This is the running surface of a drive wheel on an indoor warehouse robot. The robot steers by turning its two drive wheels at different speeds, often on the spot.

- Wheel: aluminium, 50 mm wide. Its rim is 165 mm across over the middle 42 mm and steps down to 152 mm over the last 4 mm at each edge.
- Rolling diameter: 180 mm, which sets the robot's height.
- Load: up to 1.4 kN on the wheel and 570 N of braking force at the floor.
- Speed: up to 1.5 m/s on sealed concrete with 5 mm joints, at 5 to 40 °C.
- It must not creep round the rim or work off sideways.
- Quantity: 600 a year.

Grip, wear and a firm hold on the rim decide this part. TPU is tough enough for concrete joints, and it can be injected straight round the aluminium wheel in a mould. On a primed rim that bonds it, without a separate tyre to press on.

The rim's steps are filled, so a lip 4 mm wide reaches down over each edge. The lips hold the tread sideways even if the bond starts to let go.

It is 7.5 mm thick in the middle, from the 165 mm rim to the 180 mm rolling diameter. The surface is crowned and falls 1.5 mm in radius toward each edge. When the wheel turns on the spot, a flat 50 mm face would scrub across its whole width; the crown keeps the contact nearer the middle. The outer corners are rounded 3 mm, so they don't catch and tear at floor joints.

CAD program (build123d, mm):

```python
"""Tread."""

from build123d import *

WHEEL_D = 180
WHEEL_W = 50
RIM_D = 152
TREAD_T, TREAD_LIP = 7.5, 4  # the tread wraps over the rim's edges
SIDES = (-1, 1)
RIM = [(r, side * (WHEEL_W / 2 - z)) for side in SIDES for r, z in [(WHEEL_D / 2 - TREAD_T, TREAD_LIP), (RIM_D / 2, TREAD_LIP), (RIM_D / 2, 0)][::side]]

with BuildPart() as tread:
    with BuildSketch(Plane.XZ) as section:
        with BuildLine():
            crown = ThreePointArc((WHEEL_D / 2 - 1.5, -WHEEL_W / 2), (WHEEL_D / 2, 0), (WHEEL_D / 2 - 1.5, WHEEL_W / 2))
            Polyline(crown @ 0, *RIM, crown @ 1)
        make_face()
        fillet(section.vertices().group_by(Axis.X)[-1], 3)
    revolve(axis=Axis.Z)

result = tread.part
```
